The drive of a tap changer passes from a gearbox on a removable lid to a shaft standing below it. The two axes are upright but may be up to 3 mm out of line. Heights are from the lower face of the gearbox's output hub.

- Output hub: 36 mm across, with a slot across its end 10.1 mm wide and 16 mm deep.
- Shaft: 20 mm across, its end at -15 mm, with an 8.1 mm cross hole at -27 mm, which stands square to the slot when the drive is on a tap.
- A gear's hub below starts at -97 mm.
- Torque up to 52 N m both ways, at about 12 rpm.
- The lid is lowered blind, so the joint must find its own way in and part again by lifting.
- Runs in mineral oil.
- 200 a year.

Two axes that are parallel but offset call for an Oldham coupling: one slide across the other. I make it a single piece, 40 mm across and 52 mm high.

The lower slide is an 8 mm pin, pressed through the coupling 12 mm from its foot, which moves along the shaft's cross hole. The bore round the shaft is 26 mm, so there are 3 mm of room on every side. It is 26 mm deep and ends 2 mm above the shaft.

The upper slide is a tongue 10 mm thick, at right angles to the pin. It stands 13 mm into the hub's slot. Its top edges are bevelled by 3 mm, so the slot finds it from up to 3 mm aside as the lid comes down.

Alone, that is 3 mm too little: the coupling can lie 3 mm off the shaft along its pin while the axes are 3 mm out the other way, so the tongue can stand 6 mm aside and stop the lid. Even a tongue milled to a sharp ridge would be caught from only 5 mm. So I ask the gearbox's designer to bevel the mouth of the hub's slot too, by 4 mm at 45 degrees on each side, which catches the tongue from 7 mm. That leaves 6 mm of flat height, where 52 N m press with about 44 MPa at the ends of the slot.

C45 steel carries this without hardening. The body is turned and bored, then the tongue is milled and the pin hole reamed.

CAD program (build123d, mm):

```python
"""Floating coupling. An Oldham coupling: its pin slides along Y in the shaft below, and its bevelled tongue along X in the slot of the gearbox's hub.
z = 0 is the coupling's foot, 39 mm below the hub's lower face."""

from build123d import *

PIN_GRIP = 0.02
EDGE = 0.5  # chamfer of turned edges
JOURNAL = 20
TONGUE_T = 10
TONGUE_H = 16
TONGUE_LEAD = 3
OLDHAM_D, OLDHAM_FLOAT, OLDHAM_H, OLDHAM_DEPTH, OLDHAM_PIN = 40, 3, 36, 26, 12
SIDES = (-1, 1)
CUT = Mode.SUBTRACT


def boss(d, start, end, mode=Mode.ADD):
    """A cylinder from point to point in the open part."""
    way = Vector(end) - Vector(start)
    with Locations(Plane(start, z_dir=way).location):
        Cylinder(d / 2, way.length, align=(Align.CENTER, Align.CENTER, Align.MIN), mode=mode)


def drill(d, start, end):
    boss(d, start, end, CUT)


def cross_hole(d, z, reach=60):
    drill(d, (0, -reach, z), (0, reach, z))


def pin_hole(d, z):
    cross_hole(d - PIN_GRIP, z)


def outline(*points, mode=Mode.ADD):
    """A polygon in the open sketch."""
    area = sum(a[0] * b[1] - b[0] * a[1] for a, b in zip(points, points[1:] + points[:1]))
    Polygon(*(points if area > 0 else points[::-1]), align=None, mode=mode)


def near(sketch, *points):
    return [sketch.vertices().sort_by_distance((*p, 0))[0] for p in points]


def turned(z, *steps, bore=(), edge=EDGE, lead=None):
    """A stepped shaft along Z in the open part, from z upward; each step is a diameter and the height at which it ends, and so for the bore.
    Its edges are chamfered; lead is the chamfer of the two ends."""
    def line(steps):
        points = [(0, z)]
        for d, top in steps:
            points += [(d / 2, points[-1][1]), (d / 2, top)]
        return points[1:]

    outside, inside = line(steps), line(bore or [(0, steps[-1][1])])
    shoulders = [max(a, b) for a, b in zip(outside[1::2], outside[2::2]) if abs(a[0] - b[0]) > 3 * edge]
    mouths = [p for p in (inside[0], inside[-1]) if p[0]]
    with BuildSketch(Plane.XZ) as section:
        outline(*outside, *inside[::-1])
        chamfer(near(section, outside[0], outside[-1]), lead or edge)
        if shoulders + mouths:
            chamfer(near(section, *shoulders, *mouths), edge)
    revolve(section.sketch, Axis.Z)


def floating_coupling_blank():
    with BuildPart() as part:
        turned(0, (OLDHAM_D, OLDHAM_H + TONGUE_H))
        drill(JOURNAL + 2 * OLDHAM_FLOAT, (0, 0, 0), (0, 0, OLDHAM_DEPTH))
    return part.part


top, flank = OLDHAM_H + TONGUE_H, TONGUE_T / 2
with BuildPart() as part:
    add(floating_coupling_blank())
    with BuildSketch(Plane.YZ):
        for s in SIDES:
            outline((s * OLDHAM_D, OLDHAM_H), (s * flank, OLDHAM_H), (s * flank, top - TONGUE_LEAD), (s * (flank - TONGUE_LEAD), top), (s * OLDHAM_D, top))
    extrude(amount=OLDHAM_D, both=True, mode=CUT)
    pin_hole(8, OLDHAM_PIN)

result = part.part
```
